- Job: joins an inner cam and the ring around it into one grooved cam, which moves a patient's foot.
- Datum: shaft axis, with a corner of the 17 mm hexagon shaft on +X.
- Inner cam, already a close fit on the hexagon: M5 threads at (−35, −4), (−16, 14) and (26, 8).
- Ring, 196 mm outside diameter, with no seat on the shaft: six M5 threads at radius 91, at −22, 30, 80, 135, 190 and 235°.
- Both are 10 mm thick, with their outer faces flush. A 19 mm roller runs between them with 0.22 mm of play, ending 1 mm short of that face.
- Load from the ring: 1,150 N in its plane, 17 N m.
- Room: 8 mm from the flush face to a fixed plate, screw heads included; 4 mm of it beside the shaft belongs to a spring washer and collar. Radius at most 102 mm.
- 80 a year; dry, enclosed.

Nothing else holds the ring, so this disc must carry its load across the groove to the inner cam. The forces run parallel to the disc, and in that direction flat sheet is stiff: 17 N m at the ring's six screws is only about 31 N each, besides the roller's 1,150 N. The inner cam's three screws sit closer in and carry more. Each takes a third of the 1,150 N, 383 N, and up to 28.8 N m about their middle adds 468 N on the farthest. That makes about 850 N, or 60 N/mm² in shear, which an M5 screw bears easily.

The roller presses on the ring 7.5 mm from the disc's middle plane, so it also bends the disc, with 8.6 N m. Even a strip only 60 mm wide would take that at 54 N/mm², against a yield point of 235 N/mm².

Mild steel sheet, 4 mm thick, fills exactly the space that washer and collar leave beside the shaft. With M5 button heads 2.75 mm high, 1.25 mm remains to the fixed plate.

The disc is 196 mm across, like the ring, and closes the groove's outer side. Its hexagon hole measures 17.3 mm, looser than the cam's fit, so that the cam alone sets the angle on the shaft. Nine 5.2 mm holes keep the screws' play small, but the ring can still shift 0.2 mm against the cam, 0.1 mm at each set of screws. That is nearly all of the roller's 0.22 mm, so three 19.2 mm gauge pins must stand in the groove, spread round it, while the screws are tightened. After that only friction keeps the ring from shifting under load. At a friction of 0.15, the 850 N on the worst screw needs 5,700 N of clamping. All nine screws must therefore be class 10.9 and tightened to 6 N m on clean, dry faces, which clamps with about 6,000 N each and holds 900 N. Laser cutting makes the whole part, and no face needs machining.

CAD program (build123d, mm):

```python
"""Cam web."""

from math import cos, degrees, pi, radians, sin, sqrt, tan
from build123d import *

Z = Vector(0, 0, 1)
STEP = 400
STANCE_FROM, STANCE_TO = -10, 190  # degrees of the cycle in which the foot goes with the belt
CAMSHAFT = (-550, 560)
SECTOR_PIVOT = (-450, 508)
HEX = 17
PINION_TEETH = 17
SECTOR_TEETH = 242
SECTOR_ARM = 92
SECTOR_ARM_ANGLE = 182.8
CAM_RING_D = 196
WEB_T = 4
STRIDE_TEETH = 72


def at(point, up=Z, along=None):
    """The place whose Z points along up, and whose X along along."""
    return Location(Plane(tuple(point), x_dir=along, z_dir=up))


def boss(d, length, points=((0, 0, 0),), way=Z, mode=Mode.ADD):
    with Locations(*[at(Vector(p), way) for p in points]):
        Cylinder(d / 2, length, align=(Align.CENTER, Align.CENTER, Align.MIN), mode=mode)


def drill(d, depth, points=((0, 0, 0),), way=Z):
    boss(d, depth, points, way, Mode.SUBTRACT)


def polar(r, angle, centre=(0, 0)):
    return (centre[0] + r * cos(radians(angle)), centre[1] + r * sin(radians(angle)))


def less(point, origin):
    return tuple(a - b for a, b in zip(point, origin))


def outline(points, plane=Plane.XY):
    """A closed sketch through corners (x, y) or (x, y, radius)."""
    arcs = []
    for before, corner, after in zip(points[-1:] + points[:-1], points, points[1:] + points[:1]):
        p, r = Vector(corner[:2]), corner[2] if len(corner) > 2 else 0
        a, b = (Vector(before[:2]) - p).normalized(), (Vector(after[:2]) - p).normalized()
        half = radians(a.get_angle(b)) / 2
        arcs.append((p + a * (r / tan(half)), p + (a + b).normalized() * (r / sin(half) - r), p + b * (r / tan(half))) if r else (p,))
    with BuildSketch(plane) as sketch:
        with BuildLine():
            for arc, following in zip(arcs, arcs[1:] + arcs[:1]):
                if len(arc) == 3:
                    ThreePointArc(*arc)
                if (following[0] - arc[-1]).length > 1e-4:
                    Line(arc[-1], following[0])
        make_face()
    return sketch.sketch


def hexagon(across, plane=Plane.XY):
    return outline([polar(across / sqrt(3), 60 * k) for k in range(6)], plane)


STRIDE_R = STRIDE_TEETH * 5 / 2 / pi
GEAR_RATIO = SECTOR_TEETH / PINION_TEETH


def stride(phase):
    """How far the foot is behind its middle: at belt speed in stance, then smoothly forward."""
    stance, run = STANCE_TO - STANCE_FROM, (phase - STANCE_FROM) % 360
    t = max(run - stance, 0) / (360 - stance)
    return STEP * ((run - stance / 2) / 180 - 2 * (3 * t ** 2 - 2 * t ** 3))


def pinion_angle(phase):
    return degrees(stride(phase) / STRIDE_R)


def stride_roller(phase):
    return polar(SECTOR_ARM, SECTOR_ARM_ANGLE - pinion_angle(phase) / GEAR_RATIO, SECTOR_PIVOT)


def cam_point(roller, phase, offset):
    """A point on the cam, offset outward from the path of the roller's centre."""
    before, here, after = (Vector(less(roller(p), CAMSHAFT)).rotate(Axis.Z, -p) for p in (phase - 0.1, phase, phase + 0.1))
    return here + Z.cross(after - before).normalized() * offset


CAM_SCREWS = [tuple(round(v) for v in tuple(cam_point(stride_roller, p, -20))[:2]) for p in (100, 165, 245)]
RING_SCREWS = [polar(91, a) for a in (-22, 30, 80, 135, 190, 235)]

with BuildPart() as web:
    Cylinder(CAM_RING_D / 2, WEB_T)
    extrude(hexagon(HEX + 0.3), WEB_T, both=True, mode=Mode.SUBTRACT)
    drill(5.2, WEB_T, [(*p, -WEB_T / 2) for p in CAM_SCREWS + RING_SCREWS])

result = web.part
```
